We need a small piece that brings a lamp's light up to the face of the start button. Take the centre of the button's window, on its top face, as zero; z points up and y away from the button's axis. The window is 1.4 mm wide in x and 4.1 mm long in y, through a cap 1.6 mm thick. The button's post, 5.4 mm across, has its axis at y −4.8. A brim under the cap begins 7 mm from that axis. From z −2.9 to −9.7 the piece runs in a fixed slit 3 mm wide, narrowing to 2.85 mm. The lamp's board lies at z −14. Everything on the button moves down 1.3 mm when pressed, with a fingertip's force of about 2 N. Wet hands will touch the visible end. 150,000 a year.

The piece has to pass light and survive fingertips, so it is moulded in polycarbonate.

Its head is 1.25 × 3.95 mm, which leaves 0.075 mm a side at the window's face, and it ends flush with the cap. Below the cap the body widens to 2.2 mm. That makes a shoulder of 0.475 mm on both long sides, which sets the height and stops the piece from coming out upward. Glue holds it against a press.

The body is shortened only on the side toward the post and clears it by 0.8 mm. The other end stays in line with the head, because the brim is little more than 0.1 mm from its corners.

It reaches down to z −9.4. With the button pressed, 3.3 mm remains above the board for the lamp. The body's 1° draft runs down from the shoulder, where the mould parts.

CAD program (build123d, mm):

```python
"""Light guide."""

from build123d import *

THIN_WALL = 1.6
DRAFT = 1.0
LIGHT_L = 5.1
LIGHT_W = 1.4


def rounded(width, length, radius=0.0, at=(0, 0)):
    with BuildSketch() as outline:
        with Locations(at):
            RectangleRounded(width, length, radius) if radius else Rectangle(width, length)
    return outline.sketch


def prism(outline, z0, z1, angle=DRAFT):
    """The outline, or a list of them, drawn from z0 to z1 and narrowing by the draft angle on its way."""
    solids = []
    for face in (face for each in (outline if isinstance(outline, list) else [outline]) for face in each.faces()):
        solid = Solid.extrude(Pos(0, 0, z0) * face, (0, 0, z1 - z0))
        sides = [side for side in solid.faces() if abs(side.normal_at().Z) < 0.5]
        solids.append(solid.draft(sides, Plane((0, 0, z0), z_dir=(0, 0, z1 - z0)), angle) if angle else solid)
    return solids


def pad(outline, z0, z1, angle=DRAFT, at=Plane.XY):
    add([at * solid for solid in prism(outline, z0, z1, angle)])


with BuildPart() as guide:
    pad(rounded(LIGHT_W - 0.15, LIGHT_L - 1.15), -THIN_WALL, 0, 0)
    pad(rounded(LIGHT_W + 0.8, LIGHT_L - 1.85, at=(0, 0.35)), -THIN_WALL, -9.4)

result = guide.part
```
